- Closes the rod end of a balancing cylinder and leads its oil to two accumulator posts.
- Datum: end of the barrel, positive toward the rod's eye.
- Barrel: M70 x 2 thread from -86 to -54, then a 66.9 spigot to 0.
- Rod: 40 mm. Bought parts for it: seal 40 x 50 x 8, bush 40 x 44 x 25, wiper 40 x 48 x 5. An O-ring of 3 mm cord seals the spigot.
- Posts: one on each side at -29, feet 45 across and 46 from the axis, each with a 19.8 spigot 3 long and an 8 mm bore. They are welded on.
- The rod's eye comes within 160 of the datum.
- Pressure: 170 to 218 bar, 330 at most.
- 100 a year.

Posts are welded to this head and it holds 330 bar, so it is turned from S355, which welds well. It is 104 across. At full pressure the barrel's joint is pushed apart with 33 × π/4 × (67² − 40²) = 75 kN. The M70 x 2 thread is 28 long and sees about 25 MPa of shear.

The oil leaves over the barrel's end into a ring groove of 76 diameter. Two 8 mm drillings run back from there to the posts, so no port breaks into the honed bore where the piston's seal would cross it. Their mouths on the front shoulder are closed by M10 x 1 taper plugs.

A groove for the O-ring lies behind the thread. Toward the front come the rod seal's groove, then the bores for bush and wiper, all on one axis. Flat seats of 46 with 20 mm recesses locate the posts. The head ends 54 in front of the datum.

The part in build123d (millimetres):

```python
"""Cylinder head. z runs along its axis toward the rod's eye, from the cylinder's rear pivot; the barrel's end, the brief's datum, lies at z = 354."""

import math
from collections import namedtuple
from build123d import *

X = Vector(1, 0, 0)
Z = Vector(0, 0, 1)
Round = namedtuple("Round", "start outside inside", defaults=((),))
Cut = namedtuple("Cut", "kind at out d depth pitch sink", defaults=(0, 0))
COARSE = {3: 0.5, 4: 0.7, 5: 0.8, 6: 1, 8: 1.25, 10: 1.5, 12: 1.75, 16: 2, 20: 2.5, 24: 3}
LEAD_IN = 0.5


def drilled(spots, out, d, depth, sink=0):
    return [Cut("drill", Vector(p), out, d, depth, sink=sink) for p in spots]


def tapped(spots, out, d, depth, pitch=None):
    return [Cut("tap", Vector(p), out, d, depth, pitch or COARSE[d]) for p in spots]


def seats(spots, out, d, depth):
    """Bores that fit, with a lead-in and a flat floor."""
    return [Cut("seat", Vector(p), out, d, depth, sink=LEAD_IN) for p in spots]


def spot_faces(floors, out, d, height):
    return [Cut("spot", Vector(p) + out * height, out, d, height) for p in floors]


def oil_port(at, out, depth, d=8):
    """For a DIN 906 taper plug, which needs no spot face."""
    return tapped([at], out, 10, 12, 1) + drilled([at], out, d, depth)


def polar(radius, angle):
    return radius * math.cos(math.radians(angle)), radius * math.sin(math.radians(angle))


HEAD_SEAL_AT, HEAD_FRONT = 311, 378
CYLINDER_HEAD = Round(
    272, [(104, 292), (96, 300), (104, HEAD_FRONT), (60, 400), (54, 408)],
    [(70, 300, 2), (71, 305), (67, HEAD_SEAL_AT - 2), (71.8, HEAD_SEAL_AT + 2), (67, 355), (76, 363), (67, 365), (40.3, 367), (50, 375), (40.3, 378), (44, 403), (48, 408)],
)
POST_AT = 325
POST_FOOT = 46
CYLINDER_HEAD_CUTS = [cut for way in (X, -X) for cut in spot_faces([way * POST_FOOT + Z * POST_AT], way, 46, 7) + seats([way * POST_FOOT + Z * POST_AT], way, 20, 6)]
HEAD_OIL = [cut for s in (1, -1) for cut in oil_port((s * 40, 0, HEAD_FRONT), Z, HEAD_FRONT - POST_AT + 3)]


def outline(points, plane=Plane.XY):
    return plane * Face(Wire.make_polygon([(*p, 0) for p in points]))


def half_section(points):
    """(radius, z) points as a face to revolve about z."""
    return outline(points, Plane.XZ)


def spun(points, plane=Plane.XY):
    return plane.location * Solid.revolve(half_section(points), 360, Axis.Z)


def wall_line(start, steps, side):
    """The outer (side 1) or inner (side -1) line of a turned shape, with a lead-in on each edge."""
    corners = []
    for k, (d, end, *_) in enumerate(steps):
        r, begin = d / 2, steps[k - 1][1] if k else start
        for z, way, other in ((begin, 1, k - 1), (end, -1, k + 1)):
            drop = side * (r - steps[other][0] / 2) if 0 <= other < len(steps) else 9
            groove = 0 < other < len(steps) - 1 and side * (steps[other - way][0] - steps[other][0]) > 0
            edge = [(r - side * LEAD_IN, z), (r, z + way * LEAD_IN)][::way]
            corners += edge if r and drop > 1.5 * LEAD_IN and not groove else [(r, z)]
    return [p for k, p in enumerate(corners) if not k or p != corners[k - 1]]


def turned(shape):
    """The half section of a Round."""
    inside = wall_line(shape.start, shape.inside or [(0, shape.outside[-1][1])], -1)
    return half_section(wall_line(shape.start, shape.outside, 1) + inside[::-1])


def pilot_drill(cut):
    """Diameter and depth of the drill that goes ahead of a tap or a reamer."""
    if cut.kind == "tap":
        d = cut.d - cut.pitch
        return (round(d + 0.01, 1) if d < 13 else round(2 * d) / 2), cut.depth + (3 if d <= 25 else 2) * cut.pitch
    if cut.kind == "ream":
        return cut.d - (0.2 if cut.d <= 13 else 0.5), cut.depth + 1
    return cut.d, cut.depth


def machine(cuts):
    """Takes the holes and seats out of the piece that is being built."""
    for kind in ("spot", "pocket", "seat", "ream", "drill", "tap"):
        tools = []
        for cut in (c for c in cuts if c.kind == kind):
            r, (d, depth) = cut.d / 2, pilot_drill(cut)
            points = [(0, 0), (r + cut.sink, 0)] + [(r, -cut.sink)] * bool(cut.sink)
            points += [(r, -cut.depth)] + [(d / 2, -cut.depth), (d / 2, -depth)] * (kind in ("tap", "ream"))
            point = 0.3 * d if kind in ("drill", "tap", "ream") and d <= 25 else 0
            tools.append(spun(points + [(0, -depth - point)], Plane(cut.at, z_dir=cut.out)))
        if tools:
            add(tools, mode=Mode.SUBTRACT)


def belt_line(circles, grow=0):
    """Round a convex set of circles (x, y, r), anticlockwise: each one's centre, radius and the angles at which the line meets and leaves it."""
    mx, my = (sum(c[i] for c in circles) / len(circles) for i in (0, 1))
    circles = sorted(circles, key=lambda c: math.atan2(c[1] - my, c[0] - mx))
    leave = [math.degrees(math.atan2(b[1] - a[1], b[0] - a[0]) - math.acos((a[2] - b[2]) / math.dist(a[:2], b[:2]))) for a, b in zip(circles, circles[1:] + circles[:1])]
    return [(Vector(x, y), r + grow, leave[k - 1], leave[k - 1] + (leave[k] - leave[k - 1]) % 360) for k, (x, y, r) in enumerate(circles)]


def hull(circles, plane=Plane.XY, grow=0):
    arcs = [Edge.make_three_point_arc(*(c + Vector(polar(r, t)) for t in (a, (a + b) / 2, b))) for c, r, a, b in belt_line(circles, grow)]
    return plane * Face(Wire([e for a, b in zip(arcs, arcs[1:] + arcs[:1]) for e in (a, Edge.make_line(a @ 1, b @ 0))]))


def key_shape(key, shaft, z):
    """A parallel key in its seat on the +x side of a shaft."""
    half = (key.length - key.width) / 2
    return Solid.extrude(hull([(0, z - half, key.width / 2), (0, z + half, key.width / 2)], Plane.YZ.offset(shaft / 2 - key.sunk)), X * key.height)


shape = CYLINDER_HEAD
cuts = CYLINDER_HEAD_CUTS + HEAD_OIL
keys = ()

with BuildPart() as piece:
    revolve(turned(shape), Axis.Z)
    machine(cuts)
    for key in keys:
        add(key_shape(*key), mode=Mode.SUBTRACT)

result = piece.part
```
